- Closes the front half of a wafer robot's housing, in clean room air of ISO class 3. It is wiped with isopropanol and carries no load.
- Datum: x from the middle, y backward from the front mounting faces, z from the base plate.
- Side mounting faces at x ±101.8, with M4 threads at y 102.8, z 27, 177, 327 and 477, and at y 29.8, z 492.
- Front M4 threads: x 0, z 492; x -30 and 50, z 7.5.
- A rear cover meets it at y 111.8. The top plate's underside is at z 503.
- A connector plate, 112 x 83 mm with 5 mm corners, stands out through the front, its middle at x 8, z 55. It stays on the base with its cables when the cover is drawn off forward.
- A fan with a 57 mm opening blows out through the left side at y 42.8, z 39.
- Yearly need: 200.

The cover has to come off forward while connectors and cables stay behind. A U open to the rear does that: one sheet of 1.2 mm stainless 304, cut by laser and folded twice. At 200 a year this needs no tool of its own, and the bare steel has no paint to shed when it is wiped.

The window is 113 x 84 mm, which leaves 0.5 mm all round the connector plate. The legs end 0.3 mm short of the seam. The sheet is 501.5 mm high, so it clears the base by 0.5 mm and the top plate by 1 mm.

In front of the fan are seven slots, 5 mm wide and 8 mm apart. Their lengths, from 26 to 54 mm, follow the round opening and give about 1,450 mm² for the air.

The side holes are 5 mm. That gives each M4 screw 0.5 mm of play all round, which takes up small errors in the folds.

The model, in CadQuery:

```python
"""Front cover.

Here y = 0 is the seam, 111.8 behind the front mounting faces, and z = 0 is the base plate's underside, 8 below its top.
So y is the brief's less 111.8, and z is the brief's plus 8.
"""

import cadquery as cq

CLEAR = {2.5: 2.9, 3: 3.4, 4: 4.5, 5: 5.5, 6: 6.6, 8: 9}
HOUSE_W = 206
HOUSE_D = 226
COVER_T, COVER_Z0, COVER_Z1, SEAM_GAP = 1.2, 8.5, 510, 0.6
INNER_Y = HOUSE_D / 2 - COVER_T
SEAM_Y, SEAM_ZS = 9, (35, 185, 335, 485)  # four screw pairs along each seam
FOOT_SCREW_Z, HEAD_SCREW_Z, FRONT_FOOT_XS, SIDE_HEAD_Y = 15.5, 500, (-30, 50), -82
FAN_Y = -69
FAN_Z = 47
VENT_W, VENT_PITCH, VENT_LENGTHS = 5, 8, (26, 44, 52, 54, 52, 44, 26)
PANEL_W = 112
PANEL_H = 83
PANEL_R = 5
PANEL_AT = (8, 63)
PANEL_GAP = 0.5


def channel(width, y0, y1, z0, z1, t):
    """Folded U with its floor at y0 and its legs up to y1; the inside radius is one thickness."""
    outside = (
        cq.Workplane("XY", origin=(0, y0, z0))
        .box(width, y1 - y0, z1 - z0, centered=(True, False, False))
        .edges("|Z and <Y")
        .fillet(2 * t)
    )
    inside = (
        cq.Workplane("XY", origin=(0, y0 + t, z0))
        .box(width - 2 * t, y1 - y0 - t, z1 - z0, centered=(True, False, False))
        .edges("|Z and <Y")
        .fillet(t)
    )
    return outside.cut(inside)


def make_front_cover():
    """Draws off over the connector plate, which stays on the base with the harness."""
    front = cq.Workplane("XZ", origin=(0, -INNER_Y, 0))
    side = cq.Workplane("YZ", origin=(-HOUSE_W / 2, 0, 0))

    cover = channel(HOUSE_W, -HOUSE_D / 2, -SEAM_GAP / 2, COVER_Z0, COVER_Z1, COVER_T)
    panel = (
        front.center(*PANEL_AT)
        .rect(PANEL_W + 2 * PANEL_GAP, PANEL_H + 2 * PANEL_GAP)
        .extrude(COVER_T)
        .edges("|Y")
        .fillet(PANEL_R + PANEL_GAP)
    )
    cover = cover.cut(panel)

    for k, length in enumerate(VENT_LENGTHS):  # exhaust slots in front of the fan
        z = FAN_Z + VENT_PITCH * (k - (len(VENT_LENGTHS) - 1) / 2)
        cover = cover.cut(side.pushPoints([(FAN_Y, z)]).slot2D(length, VENT_W).extrude(COVER_T))

    front_screws = [(0, HEAD_SCREW_Z)] + [(x, FOOT_SCREW_Z) for x in FRONT_FOOT_XS]
    side_screws = [(-SEAM_Y, z) for z in SEAM_ZS] + [(SIDE_HEAD_Y, HEAD_SCREW_Z)]
    cover = cover.cut(front.pushPoints(front_screws).circle(CLEAR[4] / 2).extrude(COVER_T))
    return cover.cut(side.pushPoints(side_screws).circle(5 / 2).extrude(HOUSE_W))


result = make_front_cover()
```
